- The part is the right-hand half of a drawer-like cabinet tray; it slides sideways inside a sleeve to set the tray's width.
- Measure x from its closed right side towards its open end, y back from the sleeve's front, z up from the slide's top face.
- Sleeve, bare (its coat adds 0.07 mm a face): floor top z = 1.3; walls' inner faces y = 0.6 and 419.4; rim undersides z = 60.1; lips' faces towards the walls y = 19.4 and 400.6.
- A stop tongue in each lip, bent in once the halves are nested, spans z = 49.7 to 53.7 and catches 21.5 mm inside the sleeve's mouth. At least 40 mm must stay engaged there, under a 100 N pull.
- One slide below, along y at x = 22, with 4.3 mm holes at y = 32, 192 and 352 for 4 mm tubular rivets, whose flanges are 6 mm wide and 0.5 mm thick.
- At the narrowest setting there is room to x = 304, and the sleeve's mouth comes to x = 29.
- Goods: 75 N, spread; the sleeve's floor supports the lap.
- Wet wiping. Yearly need: 100,000.

A thin floor keeps the step at the lap low, so I use 0.6 mm DC01 steel, blanked, folded, tacked at the corners and powder coated before nesting. Outside it is 417.6 mm deep and its rims top out at z = 59.5, which gives 0.6 mm bare play at walls, rims and lips.

The floor must clear the sleeve's floor by 0.5 mm, which puts its underside 1.8 mm above the slide. The rivet seats are embossed by that amount, three sheet thicknesses, to reach down to the slide.

The lips are only 4 mm deep, so they pass above the stop tongues. Near the open end they drop to 12 mm ears, whose edges lie 22 mm from that end. They meet the tongues with 43 mm still in the sleeve. Like ears stand beside the side wall.

At the open end the rims stop 5 mm short and the walls slope up to them, so floor and walls find the sleeve first.

CAD program (CadQuery, mm):

```python
"""Inner half. Built open toward +x and mirrored at the end, so the brief's x runs along -x in the result.
y = 0 is the brief's y = 210, z = 0 its z = 1.8."""

import math
import cadquery as cq

DEPTH = 420
HEIGHT = 60
T, R = 0.6, 1  # sheet, inside radius
FOLD = R + T  # what a square bend takes of each leg
PLAY, FLOOR_GAP = 0.6, 0.5  # between the uncoated halves: at walls, rims and lips; at the floors. The two coats take 0.14
SIDE_H, HEM_R, HEM_LEG = 60.5, 1.75, 2  # side wall with its rolled edge
RIM, RIM_X = 20, 2 * HEM_R + 3 * T  # the rims start beside the rolled edge
NOTCH = 2.5  # front and rear walls are cut down at the ends of the rolled edge
LAP, LAP_DROP, SEAM = 8, 7, 0.1  # corner flanges, inside the side wall
TACK_H, TACK_DROP = 4, 9.5  # nib beside each corner seam, melted across its 0.1 gap into a tack weld; drawn unmelted
CORNER = T + SEAM + FOLD  # relief where floor and walls meet
INNER_LIP = 4
LIP_R = 2
EAR_W, EAR_H = 22, 12  # ears at the ends of the inner lips; those at the open end meet the width stops
LEAD, LEAD_H = 5, 12  # the inner rims are set back and the walls slope up to them, so that floor and walls enter first
SLOT_L, SLOT_W, SLOT_X, COLUMN_PITCH, ROW_PITCH = 70, 5, 97, 108, 51
COLUMNS, ROWS = 2, 7
SLOT_PLACES = [(SLOT_X + i * COLUMN_PITCH, (j - (ROWS - 1) / 2) * ROW_PITCH) for i in range(COLUMNS) for j in range(ROWS)]
SIDE_SLIDE_X = 22
RIVET_Y = (32, 192, 352)  # from the front, on the slide's 32 mm grid
RIVET_WALL = 0.5
SEAT_D, SEAT_H = 10, RIVET_WALL + 0.2  # SEAT_H is for the sleeve's seats, which keep the rivets' flanges under this half's floor; the seats here are deeper by STEP
SEAT_HOLE = 4.5  # coated, it takes up 0.3 of pitch error against the slide's holes
STEP = T + FLOOR_GAP  # the inner floor stands this much higher
INNER_W = 285
INNER_D = DEPTH - 2 * (T + PLAY)
INNER_H = HEIGHT - STEP - T - PLAY
INNER_SIDE = SIDE_H - STEP
INNER_RIM = RIM - 2 * (T + PLAY)
INNER_SEAT = SEAT_H + STEP
RIM_END = INNER_W - LEAD
EARED_LIP = [(RIM_X, EAR_H), (RIM_X + EAR_W, EAR_H), (RIM_X + EAR_W, INNER_LIP),  # corners of a lip's edge: x, drop from the rim's top
             (INNER_W - EAR_W, INNER_LIP), (INNER_W - EAR_W, EAR_H), (RIM_END, EAR_H)]
SEAT_PLACES = [(SIDE_SLIDE_X, y - DEPTH / 2) for y in RIVET_Y]

WALL_RUN = [INNER_D / 2 - FOLD, (90, R), INNER_H - 2 * FOLD, (90, R), INNER_RIM - 2 * FOLD, (90, R)]
SIDE_RUN = [CORNER - FOLD, (-90, R), INNER_SIDE - FOLD - HEM_R - T, (-180, HEM_R), HEM_LEG]
LAP_RUN = [(90, R), LAP - FOLD]


def folded(workplane, start, heading, run):
    """A sheet's section, from a point of its middle line; a positive angle turns left."""
    (x, y), way = start, math.radians(heading)
    stations = [(x, y, way)]  # the start, then the middle and end of each step
    for step in run:
        if isinstance(step, tuple):
            turn = math.radians(step[0]) / 2
            chord = 2 * (step[1] + T / 2) * math.sin(abs(turn) / 2)
        else:
            turn, chord = 0, step / 2
        for _ in range(2):
            x += chord * math.cos(way + turn / 2)
            y += chord * math.sin(way + turn / 2)
            way += turn
            stations.append((x, y, way))
    left = [(x - T / 2 * math.sin(a), y + T / 2 * math.cos(a)) for x, y, a in stations]
    right = [(x + T / 2 * math.sin(a), y - T / 2 * math.cos(a)) for x, y, a in stations]

    section = workplane.moveTo(*right[0])
    for side, steps in ((left, run), (right[::-1], run[::-1])):
        section = section.lineTo(*side[0])
        for i, step in enumerate(steps):
            middle, end = side[2 * i + 1], side[2 * i + 2]
            if isinstance(step, tuple):
                section = section.threePointArc(middle, end)
            else:
                section = section.lineTo(*end)
    return section.close()


# Side wall at x = 0, open toward +x, the floor's underside on z = 0

# floor, front and rear walls, rims
tray = (
    folded(cq.Workplane("YZ", origin=(CORNER, 0, 0)), (0, T / 2), 0, WALL_RUN)
    .extrude(INNER_W - CORNER)
    .mirror("XZ", union=True)
)
tray = tray.cut(cq.Workplane("XY", origin=(0, 0, INNER_H)).box(2 * RIM_X, INNER_D, 2 * NOTCH))
tray = tray.cut(
    cq.Workplane("XZ")
    .polyline([(INNER_W, INNER_H - LEAD_H), (INNER_W, INNER_H), (RIM_END, INNER_H), (RIM_END, INNER_H - NOTCH)])
    .close()
    .extrude(INNER_D / 2, both=True)
)

lip = (
    cq.Workplane("XZ", origin=(0, INNER_RIM - INNER_D / 2, 0))
    .polyline([(x, INNER_H - drop) for x, drop in [(RIM_END, FOLD), (RIM_X, FOLD), *EARED_LIP]])
    .close()
    .extrude(T)
    .edges("|Y and (not >Z)")
    .fillet(LIP_R)
)
tray = tray.union(lip).union(lip.mirror("XZ"))

# side wall with its rolled edge
tray = tray.union(
    folded(cq.Workplane("XZ"), (CORNER, T / 2), 180, SIDE_RUN).extrude(INNER_D / 2 - T - SEAM, both=True)
)

# corner reliefs
tray = tray.cut(
    cq.Workplane("XY")
    .pushPoints([(0, -INNER_D / 2), (0, INNER_D / 2)])
    .box(2 * CORNER, 2 * CORNER, 2 * CORNER)
)

# corner flanges
flange = folded(
    cq.Workplane("XY", origin=(0, 0, CORNER)), (CORNER, INNER_D / 2 - T / 2), 180, LAP_RUN
).extrude(INNER_H - LAP_DROP - CORNER)
tray = tray.union(flange).union(flange.mirror("XZ"))

# tack welds
tray = tray.union(
    cq.Workplane("XY", origin=(0, 0, INNER_H - TACK_DROP))
    .box(T, INNER_D, TACK_H, centered=(False, True, True))
    .edges("|X")
    .fillet(T / 2)
)

tray = tray.cut(cq.Workplane("XY").pushPoints(SLOT_PLACES).slot2D(SLOT_L, SLOT_W).extrude(T))

# rivet seats
cone = cq.Solid.makeCone(SEAT_D / 2, SEAT_D / 2 + INNER_SEAT, INNER_SEAT)
seats = (
    cq.Workplane("XY", origin=(0, 0, -INNER_SEAT))
    .pushPoints(SEAT_PLACES)
    .eachpoint(lambda loc: cone.moved(loc))
)
tray = tray.union(seats).cut(seats.translate((0, 0, T)))
tray = tray.cut(
    cq.Workplane("XY").pushPoints(SEAT_PLACES).circle(SEAT_HOLE / 2).extrude(2 * INNER_SEAT, both=True)
)

result = tray.mirror("YZ")
```
